Inside a robot's spring balancer a plate slides to and fro over 189 mm, pushing three nests of springs. Each nest needs a fixed straight guide on its axis.

Take the inner face of the barrel's lid as zero. The lid is 15 thick and has an 8.4 hole on the axis. At the far end a steel seat has a socket of 20, whose mouth is at 502 and whose floor is at 516. The bar may not touch that floor. An acetal tube, fixed to the plate, runs along the guide with 50 mm of its 20 bore.

Allow 400 N sideways anywhere along the length. The tube is greased and must last the robot's life. The barrel breathes through the play in the socket. We need 900 a year.

An acetal tube lasts only on a hard, smooth surface, so I start from hardened shaft steel, ground on the outside and finished at the ends on a lathe.

The diameter is 19.8. That leaves 0.2 in the tube for grease and the same in the socket for air. With 400 N at the middle of about 507, the moment is 400 × 0.507 / 4 = 51 N m, and the stress 51,000 / 762 = 67 MPa.

The bar is 513 long. It butts against the lid, enters the socket by 11 and ends 3 short of its floor, so it is held sideways at both ends but never squeezed between lid and seat. One M8 thread, 18 deep in the lid's end, takes a screw through the 8.4 hole. The edges are broken only 0.3, which keeps nearly all of the short engagement.

The model, in CadQuery:

```python
"""Guide bar. z = 0 is its end in the seat's socket; the lid's inner face, the brief's zero, lies at z = 513."""

import cadquery as cq

PITCH = {3: 0.5, 4: 0.7, 5: 0.8, 6: 1, 8: 1.25, 10: 1.5, 12: 1.75, 16: 2, 20: 2.5}


def tap_depths(m, depth, pitch=None):
    """Tap drill, and how deep it goes."""
    pitch = pitch or PITCH[m]
    return round(m - pitch + 0.01, 1), depth + 3 * pitch


BARREL_X = (-314, 220)
BARREL_FLOOR = -304
NEST = ("outer", "middle", "inner")
SEAT_THICK = 4
SPRING_STEP = 6
BAR_D = 20
BAR_PLAY = 0.2
BAR_SOCKET = 14
BAR_END_ROOM = 3
BAR_FLOOR = SEAT_THICK + len(NEST) * SPRING_STEP - BAR_SOCKET
BAR_LENGTH = BARREL_X[1] - BARREL_FLOOR - BAR_FLOOR - BAR_END_ROOM
BAR_EDGE = 0.3
TAP_D = 8
TAP_DEPTH = 18

bar = (
    cq.Workplane("XY")
    .circle((BAR_D - BAR_PLAY) / 2)
    .extrude(BAR_LENGTH)
    .faces("<Z or >Z")
    .edges()
    .chamfer(BAR_EDGE)
)

core, drilled = tap_depths(TAP_D, TAP_DEPTH)
tapped_hole = (
    cq.Workplane("XZ", origin=(0, 0, BAR_LENGTH))
    .polyline([
        (0, -drilled - 0.3 * core),
        (core / 2, -drilled),
        (core / 2, -TAP_DEPTH),
        (TAP_D / 2, -TAP_DEPTH),
        (TAP_D / 2, 0),
        (0, 0),
    ])
    .close()
    .revolve(360, (0, 0, 0), (0, 1, 0))
)

result = bar.cut(tapped_hole)
```
